- Holds the lower edge of an upright circuit board inside a sealed box. Slots in the box lid already hold its side edges, down to 5.4 mm from the lower edge; they are 1.7 mm wide at the top and 2.7 at the mouth.
- Datum: the lower faces of two bosses in the lid, midway between them. The bosses stand at ±8 mm across and have pilot holes for 2.9 mm screws.
- Board: 110 mm wide, 60 high, 1.6 thick, about 30 g with its sockets. Its faces lie 20.4 and 22 mm ahead, its lower edge 19.6 mm up. It is free of components within 15 mm of its middle along that edge.
- Room: the box's front wall stands 24.5 mm ahead; a round pump well begins 7 mm ahead of the bosses, from 8 mm up.
- Fitted from below with the lid upside down, after the board.
- Dry; knocks from handling.
- 30,000 a year.

With its side edges in slots, the board can only drop out, or swing about 0.6 mm each way at the lower edge. Two forks shut both ways out.

Each fork is about 2 mm thick and stands on a plate under the bosses. Its slot is 1.8 mm wide for the 1.6 mm board, and its floor meets the board's lower edge, so only 0.2 mm of play is left there. The slot's mouth widens, so the forks find the edge as the bracket is pushed on by hand.

The slot has to take every board: 1.6 mm circuit board is commonly sold to ±10%, so up to 1.76 mm thick, and a closer slot of 1.66 mm would be 0.1 mm too narrow for that. The thinnest board, 1.44 mm, has 0.36 mm of play in the forks.

The lid's slots are 0.06 mm too narrow at the top for the thickest board, and would stop it about 3 mm short of its place. The lid's designer is asked to widen them there from 1.7 to 1.8 mm; their mouths can stay at 2.7.

The forks are broad at the foot and lean away from the pump well. They stand at ±8 mm, in line with the screws, where the board is free of parts.

The plate is 2.5 mm thick and takes the two screws. The load is only 30 g, so ABS is enough. The piece is injection moulded, and both forks are formed in the core without slides.

CAD program (CadQuery, mm):

```python
"""Board bracket. Its two forks shut the main board into the lid's slots, and take up most of the play of its lower edge.

The brief's datum lies at (0, 33, 101) here; -y is ahead and +z is up."""

import cadquery as cq

DRAFT = 1
RIB_DRAFT = 0.6
CLEAR = {2.2: 2.6, 2.9: 3.3, 3.9: 4.4}
BOARD_H = 60
BOARD_T = 1.6
BOARD_Y = 11
BOARD_Z = 150.6
BRACKET_SCREWS, BRACKET_Z, BRACKET_T = [(-8, 33), (8, 33)], 101, 2.5  # for the bracket under the board

seat, rear = BOARD_Z - BOARD_H / 2, BOARD_Y + BOARD_T
fork = [(BOARD_Y - 1.7, BRACKET_Z - 1), (26, BRACKET_Z - 1), (rear + 2.2, seat + 3.5), (rear + 0.7, seat + 3.5), (rear + 0.1, seat + 2), (rear + 0.1, seat),  # the slot takes boards up to 1.76 thick
        (BOARD_Y - 0.1, seat), (BOARD_Y - 0.1, seat + 2), (BOARD_Y - 0.6, seat + 3.5), (BOARD_Y - 1.4, seat + 3.5)]
x, y = BRACKET_SCREWS[1]
root = 2.2

front, back = BOARD_Y - 1.8, y + 4.5
plate = (
    cq.Workplane("XY", origin=(0, (front + back) / 2, BRACKET_Z - BRACKET_T))
    .placeSketch(cq.Sketch().rect(2 * (x + 4.5), back - front).vertices().fillet(2))
    .extrude(BRACKET_T, taper=DRAFT)
)

# A rib with a side profile, thinning upward
rib = (
    cq.Workplane("XY", origin=(x, BOARD_Y, BRACKET_Z - 1))
    .rect(root, 50)
    .extrude(seat + 4 - (BRACKET_Z - 1), taper=RIB_DRAFT)
)
web = (
    cq.Workplane("YZ", origin=(x - root, 0, 0))
    .polyline(fork)
    .close()
    .extrude(2 * root)
    .intersect(rib)
)

holes = (
    cq.Workplane("XY", origin=(0, 0, BRACKET_Z - BRACKET_T - 1))
    .pushPoints(BRACKET_SCREWS)
    .circle(CLEAR[2.9] / 2)
    .extrude(BRACKET_T + 2)
)

result = plate.union(web).union(web.mirror("YZ")).cut(holes)
```
